- Carries one rotor of a heavy drone outboard of its fold hinge, with the cables inside.
- Datum: the hinge's joint face, on the arm's axis; x outward.
- Hinge: 40 mm H7 bore from x = 8 to 58, with a 4 mm dowel standing up from below at x = 44.25.
- Motor pod: 40 mm H7 bore from x = 577 to a stop at x = 665; M3 locating screws from both sides at x = 589 and 647.5.
- Controller case on top: an 18 mm rubber cable sleeve comes down through the tube's wall at x = 470.
- Inside: two 6.5 mm power leads and two 2.5 mm signal leads, in loose turns.
- Load: 285 N of lift at x = 635.
- Rain and dust. Yearly need: 360.

The bores fix 40 mm outside, so only wall and material are open. Lift bends the tube most at the hinge's mouth: 285 N x 577 mm = 164 N m. With a 1.5 mm wall the section modulus is 1,683 mm³ and the stress 98 MPa, far below what 7075 bears. The 37 mm bore leaves the leads room for their slack.

The 18 mm cable hole sits where only 165 mm of lever is left. The net section there sees about 45 MPa before the hole's own stress rise.

Drawn tube needs only sawing and drilling, if its outside is ordered at 40 mm +0/-0.1, measured after anodising. At the common tolerance it can come about 0.1 mm over size, and then it won't enter the H7 bores. The clamps of hinge and pod take up what it is under size. It is 656.5 mm long, which stops it 0.5 mm short of the pod's end, so the locating screws place it and not the saw cut. The dowel hole is 4.1 mm, through the lower wall only. Two pairs of 3.2 mm side holes take the pod's screws. All are drilled in one jig, because dowel and screws together set the rotor upright.

The part in build123d (millimetres):

```python
"""Outer tube, along x from its hinge end, which lies at x = 8 from the brief's datum; z is up."""

from build123d import *

HINGE_R = 515
MOTOR_R = 1150
TUBE_D, TUBE_WALL = 40, 1.5
END_PLAY = 0.5  # a tube that pins or screws place stops this short of its seat
PLAY = 0.1  # of a pin in its hole
DOWEL_D = 4
HINGE_L = 58
HINGE_SEAT = 8
CAP_L = 27.5
CAP_X = HINGE_L - CAP_L / 2
POD_SEAT = 30
LOCATE_X = (-46, 12.5)
LOCATE_HOLE = 3.2
OUTER_TUBE_X = HINGE_R + HINGE_SEAT
OUTER_TUBE_L = MOTOR_R + POD_SEAT - END_PLAY - OUTER_TUBE_X
CASE_WAY_X = -165
CASE_WAY_D = 18
X = Vector(1, 0, 0)
Y = Vector(0, 1, 0)


def facing(point, way):
    """A place whose z axis points that way."""
    return Location(Plane(point, z_dir=way))


def tube(d, wall, length):
    with BuildPart() as piece:
        with BuildSketch(Plane.YZ):
            Circle(d / 2)
            Circle(d / 2 - wall, mode=Mode.SUBTRACT)
        extrude(amount=length)
    return piece.part


OUTER_TUBE_DOWEL = CAP_X - HINGE_SEAT
OUTER_TUBE_WAY, *OUTER_TUBE_LOCATE = (MOTOR_R + x - OUTER_TUBE_X for x in (CASE_WAY_X, *LOCATE_X))

with BuildPart() as piece:
    add(tube(TUBE_D, TUBE_WALL, OUTER_TUBE_L))
    for x, side, d in ((OUTER_TUBE_DOWEL, -1, DOWEL_D + PLAY), (OUTER_TUBE_WAY, 1, CASE_WAY_D)):
        with Locations((x, 0, side * TUBE_D / 2)):
            Hole(d / 2, TUBE_D / 2)
    with Locations(*[facing(X * x, Y) for x in OUTER_TUBE_LOCATE]):
        Hole(LOCATE_HOLE / 2)

result = piece.part
```
